- Foot on each end of a drone's two landing skids; 400 a year.
- Mates with the skid's end: a plain tube, 16 mm outside, cut square. Datum is that cut end.
- It is pushed on by hand without glue, must stay on in flight, and can be replaced when worn.
- The tube's underside must stay at least 5 mm off flat ground.
- Load: 10 N standing; about 150 N when one corner lands first.
- Contact should be about 13 mm in from the tube's end, so that the skid's lever stays short.
- Gravel, wet grass, sun and frost.
- Keep it light.

EPDM stands sun, water and frost, and its grip does the fastening. The bore is 15.4 mm on a 16 mm tube, so the rubber is stretched by 4% over a depth of 29 mm. A closed end, 2 mm thick, sets how far it goes on and keeps dirt out of the tube.

The aircraft stands on one ring, 27 mm across and 8 mm wide. It lifts the tube's underside 13.5 − 8 = 5.5 mm off the ground, and its middle lies 13.5 mm in from the tube's end. Smaller collars, 24 mm across, guard both ends of the bumper when the skid tilts on a stone. Between them the body is only 20 mm across, a wall of 2.3 mm, which saves rubber.

The shape is round, so a mould in two halves parts along its axis, and a pin forms the bore.

The model, in OpenSCAD:

```openscad
// Skid bumper.

$fn = 96;

LEG_D = 16;
BUMPER_D = 27;
BUMPER_L = 31;
BUMPER_END = 2;
BUMPER_BORE = LEG_D - 0.6;

eps = 0.01;

// From the closed end, which lies at z = BUMPER_END beyond the skid.
module bumper_profile() {
    big = BUMPER_D / 2;
    top = BUMPER_END;
    foot = BUMPER_END - BUMPER_L;
    polygon([
        [0, top], [10.5, top], [12, top - 5.5], [10, top - 5.5],
        [10, top - 11.5], [big - 0.8, top - 11.5], [big, top - 12.5],
        [big, top - 18.5], [big - 0.8, top - 19.5], [10, top - 19.5],
        [10, foot + 5.5], [12, foot + 5.5], [10.5, foot], [0, foot]
    ]);
}

module bumper() {
    difference() {
        rotate_extrude() bumper_profile();
        translate([0, 0, BUMPER_END - BUMPER_L - eps])
            cylinder(d = BUMPER_BORE, h = BUMPER_L - BUMPER_END + eps);
    }
}

bumper();
```
